A prosthetic thumb has a hard plastic core that needs a grippy, replaceable skin. It should read as a thumb, with a nail and a grip surface near the tip.

From the thumb's pivot, x along the thumb, y to its back, the core measures:
- x 24: 14.8 wide, y 2 to 18.4
- x 39: 14 wide, y 2 to 18
- x 60: 13.2 wide, y 1.6 to 16.6
- a round end at x 71.8

At x = 16.4 the edge of a rubber boot from the palm meets this skin. It is bonded to it edge to edge, and pulls toward the palm with an estimated 22 N. Stay within 2 mm of the core, so that the thumb still closes beside the index finger.

The tip presses with up to 40 N at x = 62. A clinic must be able to strip the skin off over the tip. Sun, rain, sweat, −10 to 45 °C. 150 a year.

It works like a closed sock: the end over the thumb's tip carries the boot's 22 N, so the skin needs no fastener and still strips off forward. EPDM suits sun and rain, and pressing it round a core that draws out of the open end gives the shape in one piece.

As moulded, the wall is 1.4 mm. The inside is 0.2 mm smaller than the core on each side, so it grips when stretched on. That lengthens the rubber round the thumb by only 2 to 3%, so the fitted skin is still about 1.37 mm thick, within the 2 mm allowed. The open end is cut square at x = 16.5, against the boot's edge.

All surface marks are only 0.4 mm deep, which keeps 1 mm of moulded rubber under them. On the gripping side near the tip, five slanted grooves at 2.5 mm pitch leave ridges where the 40 N acts. The nail is a sunk field on the back, a longer sunk field lies along the inner face, and a curved seam line runs along each side.

The part in build123d (millimetres):

```python
"""Thumb cover."""

import functools
import math
from bisect import bisect
from itertools import accumulate
from build123d import *

STRETCH = 0.2  # rubber sleeves are smaller than what they grip, on each side
THUMB_ROWS = [(9, -8.8, 8.8, -20, -0.8, 2.5), (24, -8.6, 8.6, -19.6, -0.8, 2.5), (39, -8.2, 8.2, -19.2, -0.8, 2.6), (52, -8, 8, -19.4, -0.4, 2.8), (60, -7.8, 7.8, -17.8, -0.4, 2.8), (73, -7.2, 7.2, -15.8, -1.8, 2.6)]
THUMB_SKIN, THUMB_RIDGES = 1.2, (56, 58.5, 61, 63.5, 66)
THUMB_SEAM = [(19.5, 6), (24, 11.5), (30, 14.2), (39, 15), (49, 15)]
CUFF = (13.6, 16.4)
PALMWARD = Plane(origin=(0, 0, 0), x_dir=(1, 0, 0), z_dir=(0, -1, 0))  # its x, y are X, Z of the thumb


def section(x, y0, y1, z0, z1, n, mid, slope, side):
    """The outline across X at x: y0 to y1 wide at height mid, z0 to z1 high. n: 2 an ellipse, 3 full, 6 nearly square; (above, below) if they differ. Both halves lean in from mid by slope, the draft."""
    y, half, edges = (y0 + y1) / 2, (y1 - y0) / 2, []
    for high, power in zip((z1 - mid, z0 - mid), n if isinstance(n, tuple) else (n, n)):
        if abs(high) < 1e-6:
            edges.append(Edge.make_line((x, y1, mid), (x, y0, mid)))
            continue
        lean = min(slope * abs(high), 0.6 * half)
        turns = [k * math.pi / 400 for k in range(401)]
        rise = [abs(math.sin(t)) ** (2 / power) if 0 < k < 400 else 0 for k, t in enumerate(turns)]
        fine = [Vector(x, y + (half - lean * r) * math.copysign(abs(math.cos(t)) ** (2 / power), math.cos(t)), mid + high * r) for t, r in zip(turns, rise)]
        run = [0, *accumulate((b - a).length for a, b in zip(fine, fine[1:]))]
        spots = [(bisect(run, s := run[-1] * k / 12) - 1, s) for k in range(1, 12)]
        points = [fine[0], *(fine[i] + (fine[i + 1] - fine[i]) * ((s - run[i]) / (run[i + 1] - run[i])) for i, s in spots), fine[-1]]
        ways = [Vector(0, -lean, way * high).normalized() * (run[-1] / 12) for way in (1, -1)]
        edges.append(Edge.make_spline(points, ways, parameters=list(range(13)), scale=False))
    return Wire([edges[side < 0], Edge.make_line((x, y0, mid), (x, y1, mid))] if side else edges)


def rounded(s, depth, how):
    """Rows that close the end s over depth: a "dome", a barrel about "y" or "z" (which narrows at its tip, for draft), or "flat" with an edge of that radius."""
    x, y0, y1, z0, z1, n, mid = s
    y, out = (y0 + y1) / 2, []
    for f in (0.12, 0.2, 0.3, 0.4, 0.5, 0.6, 0.7, 0.8, 0.87, 0.93, 0.97, 0.99, 1):
        fy, fz = {"dome": (f, f), "y": (1, f), "z": (f, 1 - (1 - f) ** 4 * 1.3), "flat": (1, 1)}[how]
        edge = abs(depth) * (1 - f) * (how == "flat")
        out.append((x + depth * (1 - math.sqrt(1 - f * f)), y + (y0 - y) * fy + edge, y + (y1 - y) * fy - edge, mid + (z0 - mid) * fz + edge, mid + (z1 - mid) * fz - edge, n, mid))
    return out


def even(rows, least):
    """Rows at even steps, on curves that pass through the given ones and never overshoot them: a loft through uneven sections bulges."""
    flat = [(*r[:5], *(r[5] if isinstance(r[5], tuple) else (r[5], r[5])), r[6]) for r in rows]
    steps = [math.hypot(b[0] - a[0], max(abs(v - u) for u, v in zip(a[1:5], b[1:5]))) for a, b in zip(flat, flat[1:])]
    rates = [[(v - u) / h for u, v in zip(a, b)] for a, b, h in zip(flat, flat[1:], steps)]
    slopes = [rates[0], *([2 * p * q / (p + q) if p * q > 0 else 0 for p, q in zip(a, b)] for a, b in zip(rates, rates[1:])), rates[-1]]
    out, count = [], min(max(round(sum(steps) / 15), least), 40)
    for i in range(count):
        s, k = i * sum(steps) / (count - 1), 0
        while k < len(steps) - 1 and s > steps[k]:
            s, k = s - steps[k], k + 1
        t, h = s / steps[k], steps[k]
        r = [(1 + 2 * t) * (1 - t) ** 2 * a + t * (1 - t) ** 2 * h * p + t * t * (3 - 2 * t) * b + t * t * (t - 1) * h * q for a, b, p, q in zip(flat[k], flat[k + 1], slopes[k], slopes[k + 1])]
        out.append((*r[:5], (r[5], r[6]), r[7]))
    return out


def laid(rows, wall, start, end, past, rings=20):
    rows = [(*r[:5], r[5] if len(r) > 5 else 2.5, r[6] if len(r) > 6 else (r[3] + r[4]) / 2) for r in rows]
    if wall:
        slope = lambda k, i: (rows[min(k + 1, len(rows) - 1)][i] - rows[max(k - 1, 0)][i]) / (rows[min(k + 1, len(rows) - 1)][0] - rows[max(k - 1, 0)][0])
        rows = [(r[0], *(r[i] + wall * math.hypot(1, slope(k, i)) * (1 if i % 2 else -1) for i in range(1, 5)), *r[5:]) for k, r in enumerate(rows)]
    for way, how in ((1, start), (-1, end)):
        first, rest = (rows[0], rows[1:]) if way > 0 else (rows[-1], rows[-2::-1])
        first = (first[0] + way * (wall if how else -past * bool(wall)), *first[1:])
        rows = ((rounded(first, way * max(how[0] - wall, 1), how[1]) if how else [first]) + rest)[::way]
    return even(rows, rings)


def body(rows, wall=0.0, start=None, end=None, side=0, past=1.0, draft=1.5, at=Plane.XY, rings=20):
    """A smooth solid along X through rows (x, y0, y1, z0, z1, n, mid); n and mid may be left off; mid = z0 (a flat bottom) is for solid bodies with square or dome ends only.
    start, end: (depth, "dome", "y", "z" or "flat") closes that end inside the first or last x, round or with an edge radius, and the next row lies further in than depth; None cuts it square and leaves it open.
    With wall: the room inside, which runs past an open end. side: 1 or -1 gives only what lies above or below mid; a room then reaches 1 past it, so that a half shell is the one less the other. at: where X, Y and Z lie."""
    rows = [(*r[:6], r[6] - side * bool(wall)) for r in laid(rows, wall, start, end, past, rings)]
    near = [(rows[max(k - 1, 0)], rows[min(k + 1, len(rows) - 1)]) for k in range(len(rows))]
    steep = [min(math.hypot(1, max(abs(b[1] - a[1]), abs(b[2] - a[2])) / (b[0] - a[0])), 4) for a, b in near]
    return Solid.make_loft([at * section(*r, math.tan(math.radians(draft)) * s, side) for r, s in zip(rows, steep)])


@functools.cache
def thumb_skin(wall=0.0):
    return body(THUMB_ROWS, wall, end=(6, "dome"), draft=0, at=PALMWARD)


def block(low, high, mode=Mode.ADD, place=Location()):
    add(place * Solid.make_box(*(b - a for a, b in zip(low, high)), Plane(origin=low)), mode=mode)


def outline(points, radius=0.0, plane=Plane.XY):
    """A polygon, with rounded corners if a radius is given."""
    clockwise = sum((b[0] - a[0]) * (b[1] + a[1]) for a, b in zip(points, [*points[1:], points[0]])) > 0
    with BuildSketch(plane) as flat:
        Polygon(*(points[::-1] if clockwise else points), align=None)
        if radius:
            fillet(flat.vertices(), radius)
    return flat.sketch


def window(low, high, radius=0.0, plane=Plane.XY):
    return outline([low, (high[0], low[1]), high, (low[0], high[1])], radius, plane)


def thumb_outside():
    """The covered thumb with its grip ridges, nail, pad and the seam along each side."""
    with BuildPart(mode=Mode.PRIVATE) as marks:
        for x in THUMB_RIDGES:
            extrude(outline([(x - 2, -2), (x - 1, -2), (x + 1.5, 6), (x + 0.5, 6)]), 12, both=True)
        extrude(window((50, -5.8), (66, 5.8), 4, PALMWARD.offset(-13.5)), -10)
        extrude(window((20, -6), (52, 6), 4.5, PALMWARD.offset(-6)), 10)
        with BuildSketch():
            with BuildLine():
                upper, lower = (Spline(*((x + shift, y - shift) for x, y in THUMB_SEAM)) for shift in (0, 0.7))
                Line(upper @ 0, lower @ 0)
                Line(upper @ 1, lower @ 1)
            make_face()
        extrude(amount=12, both=True)
        add(thumb_skin(THUMB_SKIN / 3), mode=Mode.SUBTRACT)
    return thumb_skin().cut(*marks.solids())


with BuildPart() as cover:
    add(thumb_outside())
    add(thumb_skin(THUMB_SKIN + STRETCH), mode=Mode.SUBTRACT)
    block((0, -20, -20), (CUFF[1] + 0.1, 30, 20), Mode.SUBTRACT)

result = cover.part
```
